Spills on a lab instrument's shelf must not run down round the metal measuring head that stands in it. Please design the seal.

The head is a plate with a narrower body below, both racetrack-shaped on the same end centres, 102 mm apart. The plate is 44 mm wide, the body 37 mm. The body drops through an opening in the shelf that is 37.4 mm wide at the top. Hard stops set the gap between the plate's underside and the shelf at 1.0 mm; screws from below close it.

The seal should not show beyond the plate. It meets water, buffer and 70% ethanol at room temperature, and is squeezed once and left. We need 3,000 a year.

The gap is fixed by hard stops, so the seal only has to be soft and thicker than 1.0 mm. Closed-cell foam 1.5 mm thick is squeezed by a third, which takes up small unevenness in both faces, and closed cells don't wick liquid.

It is a flat racetrack ring, cut on a steel-rule die. The inside is 37.4 mm wide, so it slips over the body with 0.2 mm a side and is located by it. The outside is 43.6 mm, 0.2 mm inside the plate's edge, so it stays out of sight.

That leaves a web of 3.1 mm all round. It needs no holes, since the screws come up inside the ring.

The part in CadQuery (millimetres):

```python
"""Head gasket."""

import cadquery as cq

PLATE_W = 44
KEEL_W = 37
PLATE_REAR = -10
GASKET_T, GASKET_IN, GASKET_OUT = 1.5, KEEL_W + 0.4, PLATE_W - 0.4
ARM_L = 92


def keel_outline(w):
    return (
        cq.Workplane("XY")
        .center(0, (ARM_L + PLATE_REAR) / 2)
        .slot2D(ARM_L - PLATE_REAR + w, w, 90)
    )


# closed-cell foam, squeezed by a third between the head plate and the shelf
piece = keel_outline(GASKET_OUT).extrude(GASKET_T).cut(keel_outline(GASKET_IN).extrude(GASKET_T))

result = piece
```
